Please design the lid for the top of a turning hub on a laboratory test table. Under it lie screws, a cable plug and a slip ring that is drawn out upward for service, so the whole opening must come free.

The hub is cast aluminium. The opening is 250 mm across, inside a round recess 281 across and 3 deep. Six M3 threads lie in the recess on a 265 circle, every 60 degrees from 30. Another frame swings past 59 mm above the hub, so nothing should stand up from its face. Somebody will lean on the lid while loading the table: allow 200 N in the middle. It turns at up to 200 deg/s, and keeps out fingers and dust. 20 a year.

A flat disc is enough. It is 5052 aluminium, 3.04 mm thick, cut by laser, countersunk, tumbled, painted and tapped. At this thickness it fills the recess, and its 280 mm diameter leaves 0.5 mm all round, so it drops in by hand.

It rests on a land 15 mm wide outside the 250 mm opening. Treated as simply supported there, it bends about 0.85 mm under 200 N in the middle, so it needs no ribs or flange.

Six M3 screws on the 265 circle hold it. Their holes are countersunk 6.7 mm wide, so the heads lie level with the face and nothing reaches toward the frame that swings above. With the screws out, the lid comes off in one piece and the full opening is clear.

A plain disc would leave nothing to lift it by: it lies flush, and no finger gets into the 0.5 mm gap. So it has two M4 threads right through, on the 265 circle at 0 and 180 degrees, midway between screws. Two M4 screws turned in there press on the land, raise the lid and serve as handles; they come out again before the table turns. The land closes both holes from below, so they let in no dust.

CAD program (FreeCAD, mm):

```python
"""Hub cover."""

import math
import FreeCAD as App
import Part
from FreeCAD import Vector

SHEET = 3.04
HUB_COVER_D = 280
HUB_COVER_SCREW_R = 132.5
CLEARANCE = {3: 3.4, 4: 4.5, 5: 5.5, 6: 6.6, 8: 9, 12: 13.5}


def clear(spots, size, depth):
    """Cutters for countersunk clearance holes, down from z = depth."""
    r, sink = CLEARANCE[size] / 2, 2.24 * size / 2
    wall = [(0, 0.1), (sink + 0.1, 0.1), (r, r - sink), (r, -depth - 0.1), (0, -depth - 0.1), (0, 0.1)]
    profile = Part.Face(Part.makePolygon([Vector(x, 0, z) for x, z in wall]))
    tool = profile.revolve(Vector(0, 0, 0), Vector(0, 0, 1), 360)
    return [tool.translated(spot + Vector(0, 0, depth)) for spot in spots]


def polar(r, angle):
    return Vector(r * math.cos(math.radians(angle)), r * math.sin(math.radians(angle)), 0)


def circle(r, count, start=0):
    return [polar(r, start + 360 * k / count) for k in range(count)]


HUB_COVER_SCREWS = circle(HUB_COVER_SCREW_R, 6, 30)

screws = clear(HUB_COVER_SCREWS, 3, SHEET)
jacking_threads = [Part.makeCylinder(4 / 2, SHEET + 0.2, spot - Vector(0, 0, 0.1))
                   for spot in circle(HUB_COVER_SCREW_R, 2)]  # M4 screws in them press on the land and lift the lid

cover = Part.makeCylinder(HUB_COVER_D / 2, SHEET)
cover = cover.cut(screws + jacking_threads)

result = cover
Part.show(result)
```
